Where a motor lead enters a drone's arm, something must cover the opening and hold the lead. The arm is an octagonal tube, 25 mm across flats. Measured from its hinge end, a slot 11 mm wide takes up one side face from 30 to 66 mm. The braided lead is 10 mm thick. It arrives from the hinge side in a loose bow outside the tube and runs on inside toward the rotor. Each time the arm folds through 90° the bow flexes, and that movement must not reach the slot's edge. Spray mist and rotor wash blow over it. Yearly need: 240.

A slanted neck on a curved-in saddle would need a mould with a side core, and 240 a year do not pay for one. Sintered PA12 gives the shape directly.

The saddle follows the octagon with 0.1 mm of room for adhesive on each face, and its wall is 1.5 mm. It runs from 25 to 70 mm, so it overlaps the slot by 5 mm at one end and 4 mm at the other. It wraps only the slotted side and part of the two faces next to it, so it can be put on from the side.

The neck leans 25° to the tube, which leads the cable in without a sharp bend. Its bore grips the braid, so that folding flexes the free bow and not the part at the slot. A bore of 10 mm, the same as the lead, would leave no squeeze, and sintering can make it up to 0.3 mm wider. So it is 9.5 mm, which still leaves 0.2 mm of squeeze in the widest bore. The inner edge of the neck's mouth is rounded to 1 mm, since the braid would chafe on a square one at each fold. The neck's wall is 1.95 mm.

The model, in build123d:

```python
"""Lead boot. A saddle over the tube's slot, with a slanted neck for the arm's lead.

x runs along the tube's axis and counts from the drone's centre: the tube's hinge end is at x = 276. The slot faces +y.
"""

import math
from build123d import *

TUBE_IN = 276
ARM_AF = 25
BOOT_R = 307
BOOT_Y = 19
BOOT_ANGLE = 25
LEAD_D = 10
NECK_BORE = 9.5  # grips the lead's braid, even if sintered 0.3 wider
ENTRY_R = 324
ENTRY_L = 36
UP = (Align.CENTER, Align.CENTER, Align.MIN)
CUT = Mode.SUBTRACT


def polar(r, degrees):
    return r * math.cos(math.radians(degrees)), r * math.sin(math.radians(degrees))


def rod(at, along, d, length, mode=Mode.ADD):
    with Locations(Plane(at, z_dir=along)):
        Cylinder(d / 2, length, align=UP, mode=mode)


def octagon(across_flats, x):
    with BuildSketch(Plane.YZ.offset(x)) as sketch:
        RegularPolygon(across_flats / 2, 8, major_radius=False, rotation=22.5)
    return sketch.sketch


BOOT_WAY = Vector(*polar(1, -BOOT_ANGLE))

mouth, start = Vector(BOOT_R, BOOT_Y) - BOOT_WAY * 4, ENTRY_R - ENTRY_L / 2 - 5
with BuildPart() as boot:
    extrude(octagon(ARM_AF + 3.2, start), ENTRY_L + 9)
    split(bisect_by=Plane.XZ.offset(-8), keep=Keep.BOTTOM)
    rod(mouth, BOOT_WAY, LEAD_D + 3.4, 36)
    rod(mouth - BOOT_WAY * 10, BOOT_WAY, NECK_BORE, 50, CUT)
    extrude(octagon(ARM_AF + 0.2, TUBE_IN), 100, mode=CUT)
    fillet(boot.edges().filter_by(GeomType.CIRCLE).group_by(SortBy.RADIUS)[0], 1)  # the mouth's inner edge, where the braid flexes

result = boot.part
```
